Under each wing of a VTOL drone hangs a boom with a lift rotor at either end. This part joins boom and wing, and fairs them in. The datum is the boom's axis, below the front pair of fixing points.

The boom is a 30 mm tube from 120 mm ahead to 278 mm aft, kept from turning by a 3 mm pin from below at 79 mm aft. Its end fittings have screws underneath, 76 mm ahead and 234 mm aft, which must stay within reach. Leads leave the tube's top between 49 and 109 mm aft and go up into the wing.

Inside the wing are four M4 threads, 20 mm to either side, at 0 and 116 mm aft, which lean 2° aft on their way up. Their faces are 30 and 26 mm up, and the wing's lower skin, with a 10.5 mm hole under each, is 17 to 21 mm up. Rotors pull each screw with up to 240 N. The part stands in sun, rain and wind. Eighty are made a year.

The boom must be gripped over a length and the outside must be smooth, so one hollow body does both. Sintered nylon suits its double curves and inner walls, with no tool to pay for.

The body is 378 mm long, at most 53 mm wide, and tapers at both ends. Walls are 1.4 mm thick, but only 0.65 mm is left where the holes below the screws' seats pass the bore; the bonded tube backs it there. Two solid bulkheads, 15 mm long, stand at the screw stations, so the load goes from the tube into the screws there. Between them the body is hollow and open to the wing, which leaves the leads their way up. The tube is bonded in a bore of 30.4 mm.

Bosses rise through the wing's skin to the threaded faces, so the skin isn't clamped. Their holes are 6.2 mm, with a wider seat below. They take flanged metal sleeves, because nylon would creep under the screws and let them go slack. The top is cut to the wing's underside. Two 10 mm holes below give a key access to the end fittings' screws.

The bay between the bulkheads has a drain, a 5 mm hole through its floor, under the boom's axis and 30 mm aft. Without it, rain that gets in where the body meets the wing would stand there, and could rise some 30 mm to the opening in the tube's top and run in among the leads.

The model, in build123d:

```python
"""Pylon. The origin is on the boom's axis, 3.8 mm ahead of the brief's datum; y points aft and z up."""

import math
from functools import cache
from typing import NamedTuple
from build123d import *

PRINT_WALL = 1.4
GLUE = 0.1
RIM = 0.09
SEAM = 0.6


class Foil(NamedTuple):
    nose: float
    chord: float
    thick: float
    camber: float
    edge: float = 0.5  # half the thickness of the trailing edge


class Panel(NamedTuple):
    root: float
    tip: float
    root_foil: Foil
    tip_foil: Foil

    def at(self, x):
        return Foil(*(a + (b - a) * (x - self.root) / (self.tip - self.root) for a, b in zip(self.root_foil, self.tip_foil)))


SPAR_Y = 30
WING_Z = 242
INCIDENCE = 2
ROOT_X, JOINT_X, JOINT_GAP = 185, 813, 0.3
ROOT_FOIL = Foil(-164, 418, 0.13, 0.02)
JOINT_FOIL = Foil(-118, 316, 0.13, 0.02)
INNER = Panel(ROOT_X + JOINT_GAP, JOINT_X - SEAM, ROOT_FOIL, JOINT_FOIL)
BOOM_X = 520
BOOM_Z = 208
BOOM_D = 30
BOOM_ENDS = (-116, 282)
BOOM_MIDDLE = sum(BOOM_ENDS) / 2
SOCKET_SCREW_Z = -44
KEY_D = 3
PYLON = [(-114, 17.5, 17.5, 17.5, 2), (-98, 20, 18.5, 26, 2.3), (-60, 25, 20, 42, 3), (0, 26.5, 20, 48, 3.5), (118, 26.5, 20, 48, 3.5), (200, 22, 19, 42, 3), (264, 17.5, 17.5, 22, 2)]  # y, half width, below, above, fullness
HANGER_X = 20
HANGER_FOOT = -5
HANGER_SCREWS = (-26, 90)
PYLON_SEAT = -22
LIMITER, PYLON_BORE = (6, 4.4, 8, 1), BOOM_D + 0.4  # the pylon's screws clamp metal sleeves, not nylon: outside, bore, flange, its thickness
DRAIN = (5, 34)  # lets rain out of the bay between the bulkheads: diameter, y
CUT = Mode.SUBTRACT
HERE = Location()
ALONG_Y = Rot(-90, 0, 0)


def boss(d, z0, z1, spots=((0, 0),), mode=Mode.ADD, at=HERE):
    with Locations(*(at * Pos(x, y, (z0 + z1) / 2) for x, y in spots)):
        Cylinder(d / 2, z1 - z0, mode=mode)


def hole(d, z0, z1, spots=((0, 0),), at=HERE):
    boss(d, z0, z1, spots, CUT, at)


def closed(*edges):
    """Two curves that start together or apart, joined at both ends."""
    a, b = edges
    return Wire([a, *(Edge.make_line(a @ k, b @ k) for k in (1,) if (a @ k - b @ k).length > 1e-6), b, *(Edge.make_line(b @ k, a @ k) for k in (0,) if (a @ k - b @ k).length > 1e-6)])


def smooth(rows, at, key=lambda v: v):
    """The row at a place between rows, on curves that never overshoot."""
    xs = [key(row[0]) for row in rows]
    rates = [[(q - p) / (x1 - x0) for p, q in zip(a[1:], b[1:])] for a, b, x0, x1 in zip(rows, rows[1:], xs, xs[1:])]
    slopes = [rates[0], *([2 * p * q / (p + q) if p * q > 0 else 0 for p, q in zip(a, b)] for a, b in zip(rates, rates[1:])), rates[-1]]
    k = max(0, min(len(rows) - 2, sum(x <= key(at) for x in xs) - 1))
    h = xs[k + 1] - xs[k]
    t = (key(at) - xs[k]) / h
    return [(1 + 2 * t) * (1 - t) ** 2 * a + t * (1 - t) ** 2 * h * p + t * t * (3 - 2 * t) * b + t * t * (t - 1) * h * q for a, b, p, q in zip(rows[k][1:], rows[k + 1][1:], slopes[k], slopes[k + 1])]


def steps(start, end, count):
    return [start + (end - start) * k / count for k in range(count + 1)]


def arch_point(wide, high, full, angle, draft):
    r = (abs(math.cos(angle)) ** full + abs(math.sin(angle)) ** full) ** (-1 / full)
    rise = high * r * math.sin(angle)
    return Vector((wide - draft * abs(rise)) * r * math.cos(angle), rise)


def arch(wide, high, mid, full, draft=0.0, rim=0.0):
    """Half a section from side to side, above its widest line or, with a negative height, below it."""
    points = [arch_point(wide, high, full, a, draft) + Vector(0, mid) for a in steps(0, math.pi, 16)]
    for k in (0, -1):
        points[k] += Vector(0, math.copysign(rim, high))
    return Edge.make_spline(points, [Vector(-draft * abs(high), way * high) * (math.pi / 16) for way in (1, -1)], parameters=list(range(17)), scale=False)


def across(y):
    return Plane.XZ.offset(-y)


def pod(rows, y0, y1, inset=0.0):
    """A smooth body along y through rows of half width, depth, height and fullness."""
    sections = []
    for y in steps(y0, y1, 16):
        row, ahead = smooth(rows, y), smooth(rows, y + 0.1)
        wide, low, high = (v - inset * math.hypot(1, (w - v) * 10) for v, w in zip(row[:3], ahead))
        sections.append(across(y) * closed(arch(wide, high, 0, row[3]), arch(wide, -low, 0, min(row[3], 2.8))))
    return Solid.make_loft(sections)


def foil_height(foil, u, side):
    half = 5 * foil.thick * (0.2969 * math.sqrt(u) - 0.126 * u - 0.3516 * u**2 + 0.2843 * u**3 - 0.1036 * u**4)
    return foil.chord * (side * half + 4 * foil.camber * u * (1 - u)) + side * foil.edge * u


def foil_point(foil, s, side, inset):
    a, b = max(s - 1e-5, 0) ** 2, (s + 1e-5) ** 2
    way = Vector((b - a) * foil.chord, foil_height(foil, b, side) - foil_height(foil, a, side)).normalized() if s else Vector(0, side)
    return Vector(foil.nose + s * s * foil.chord, foil_height(foil, s * s, side)) + Vector(way.Y, -way.X) * side * inset


def last(holds):
    low, high = 0.55, 1.0
    for _ in range(24):
        low, high = ((low + high) / 2, high) if holds((low + high) / 2) else (low, (low + high) / 2)
    return low


def skin_curve(foil, side, inset):
    """One surface from the bond line at the nose to the trailing edge."""
    points = [foil_point(foil, s, side, inset) for s in steps(0, last(lambda s: side * foil_point(foil, s, side, inset).Y > RIM), 14)]
    return Edge.make_spline([Vector(points[0].X, side * RIM), *points[1:-1], Vector(points[-1].X, side * RIM) if inset > 0 else points[-1]], parameters=list(range(15)))


WING = Pos(0, SPAR_Y, WING_Z) * Rot(-INCIDENCE, 0, 0)
BOOM = Pos(BOOM_X, 0, BOOM_Z)
BOOM_IN_WING = WING.inverse() * BOOM
PYLON_SCREWS = [(BOOM_X + x, y) for x in (-HANGER_X, HANGER_X) for y in HANGER_SCREWS]


@cache
def make_pylon():
    wing = BOOM_IN_WING.inverse()
    under = skin_curve(INNER.at(BOOM_X - 28), -1, -0.3)
    roof = Wire([under, *Wire.make_polygon([under @ 1, under @ 1 + Vector(40, 0), under @ 1 + Vector(40, 60), under @ 0 + Vector(-40, 60), under @ 0 + Vector(-40, 0), under @ 0], close=False).edges()])
    with BuildPart() as pylon:
        add(pod(PYLON, PYLON[0][0], PYLON[-1][0]))
        bays = [PYLON[0][0] + 16, *(SPAR_Y + y + dy for y in HANGER_SCREWS for dy in (-8, 7)), PYLON[-1][0] - 24]
        for y0, y1 in zip(bays[::2], bays[1::2]):
            add(pod(PYLON, y0, y1, PRINT_WALL), mode=CUT)
        add(wing * Solid.extrude(Plane.YZ.offset(BOOM_X - 40) * Face(roof), (80, 0, 0)), mode=CUT)
        boss(9, PYLON_SEAT + 1, HANGER_FOOT, PYLON_SCREWS, at=wing)
        boss(9, 0.5 - PYLON[3][2], 0, [(0, BOOM_MIDDLE)])
        hole(PYLON_BORE, -200, 300, at=ALONG_Y)
        hole(KEY_D + 2 * GLUE, -30, 0, [(0, BOOM_MIDDLE)])
        hole(10, -30, 0, [(0, BOOM_ENDS[0] - SOCKET_SCREW_Z), (0, BOOM_ENDS[1] + SOCKET_SCREW_Z)])
        hole(DRAIN[0], -30, 0, [(0, DRAIN[1])])
        hole(LIMITER[0] + 2 * GLUE, -60, 0, PYLON_SCREWS, wing)
        hole(LIMITER[2] + 0.3, -60, PYLON_SEAT + LIMITER[3], PYLON_SCREWS, wing)
    return pylon.part


result = make_pylon()
```
